Fitters open this screw by hand to let air out of a pump filled with water, then close it against 10 bar. It works in a brass fitting whose 3 mm hole ends in a sharp-edged seat; outward from that seat there is a 7 mm chamber for 3 mm, then an M8 × 1 thread up to the fitting's end at 13 mm. One or two turns must release the air through the screw itself, and the setting must hold while water follows; the yearly need is 10,000.

Seat, thread and air passage all share one axis, so the screw is turned from brass bar.

A 90° cone centres itself on the edge of the 3 mm hole. At 10 bar the water lifts it with only 7 N. Behind the cone, a 5.5 mm neck leaves room for air in the chamber. A 2 mm cross hole, 3.2 mm from the seat, leads it into a 3 mm bore that opens at the head. When the cone is shut, this hole lies on the dry side of the seat.

Two turns lift the cone 2 mm, enough to uncover the whole seat hole. The M8 × 1 thread is 8.5 mm long, and its friction holds the setting. The knurled head is 12 mm across and 6 mm thick for fingers. It begins 15.5 mm from the seat, so it never touches the fitting before the cone closes.

CAD program (CadQuery, mm):

```python
"""Bleed screw."""

import cadquery as cq

BLEED_D = 8
BLEED_L = 21.5

r = BLEED_D / 2

# its head is knurled, and its cone shuts the seat at z = 0
screw = (
    cq.Workplane("XZ")
    .polyline([(0, -0.7), (0.8, -0.7), (2.75, 1.25), (2.75, 5), (r - 0.7, 5), (r, 5.7), (r, 13.5), (3.25, 13.5), (3.25, 15.5), (6, 15.5),
               (6, BLEED_L - 1), (5, BLEED_L), (0, BLEED_L)])
    .close()
    .revolve(360, (0, 0, 0), (0, 1, 0))
)
screw = (
    screw.copyWorkplane(cq.Workplane("XY", origin=(0, 0, BLEED_L)))
    .cskHole(2 * 1.5, 2 * 2.5, 90, depth=BLEED_L - 2.5)
)
screw = screw.cut(cq.Workplane("XZ", origin=(0, 0, 3.2)).circle(1).extrude(BLEED_D, both=True))

result = screw
```
